Forty of these hinge a snake arm's ten joints, four to a joint, so we need 200 a year.

Take the joint's centre as zero and measure outward along the pin. A steel block has a reamed hole of 11.97 mm from 8 to 18.5; the pin sits fast in it. From 18.6 to 30.6 the pin bears a PTFE-lined bush of 12 mm bore, in the ear of the next disc, which ends at 31. Nothing may stand out beyond that.

Each pin takes 8 kN across, at the bush, while the joint swings slowly by 22.5° each way. An M3 set screw comes in from the side at 13.5 and can reach to 5.5 mm from the pin's axis; it must stop the pin from creeping out. Joints are opened for repair, and the pins can be got at only from outside.

The worst section is where the pin leaves the block. The load acts 6.1 mm further out, so 8,000 N x 6.1 mm on a 12 mm pin gives 288 MPa. 42CrMo4 bears that well, and its journal can be induction hardened for the bush. The pin is turned, then ground to 12 mm, which gives 0.03 mm of press in the block.

It is 22 mm long, from 8.5 to 30.5, so it stays inside the ear. A groove, 3.2 mm wide and 11 mm across, lies 17 mm from the outer end, under the set screw, and locks the pin even if the press fit relaxes.

To get it out again, the outer end has an M5 thread, 8 deep, for a puller. Its core hole ends 10.4 mm in, which is 1.6 mm short of the block's face, so the most loaded section stays solid.

CAD program (CadQuery, mm):

```python
"""Pivot pin, drawn along z, which points outward: its outer end lies on z = 0, 30.5 from the joint's centre."""

import cadquery as cq

LEAD_IN = 0.5
THREAD_PITCH = {2.5: 0.45, 3: 0.5, 4: 0.7, 5: 0.8, 6: 1, 8: 1.25, 10: 1.5, 12: 1.75, 16: 2, 20: 2.5, 24: 3}
TAP_DRILL = {2.5: 2.05, 3: 2.5, 4: 3.3, 5: 4.2, 6: 5, 8: 6.8, 10: 8.5, 12: 10.2, 16: 14, 20: 17.5, 24: 21}


def tap(body, m, depth):
    """Blind threads, with the core hole three pitches deeper."""
    return body.cboreHole(TAP_DRILL[m], m, depth, depth + 3 * THREAD_PITCH[m])


PIN_D, PIN_L, PIN_END, PIN_THREAD = 12, 22, 30.5, (5, 8)  # the outer end, from the middle; its thread draws it out again
LOCK_AT = 13.5
LOCK_GROOVE = (PIN_D - 1, 3.2)

groove = (
    cq.Workplane("XY", origin=(0, 0, LOCK_AT - PIN_END - LOCK_GROOVE[1] / 2))
    .circle(PIN_D)
    .circle(LOCK_GROOVE[0] / 2)
    .extrude(LOCK_GROOVE[1])
)

pin = (
    cq.Workplane("XY")
    .circle(PIN_D / 2)
    .extrude(-PIN_L)
    .faces("|Z")
    .edges()
    .chamfer(LEAD_IN)
    .cut(groove)
)
pin = tap(pin.faces(">Z").workplane(), *PIN_THREAD)

result = pin
```
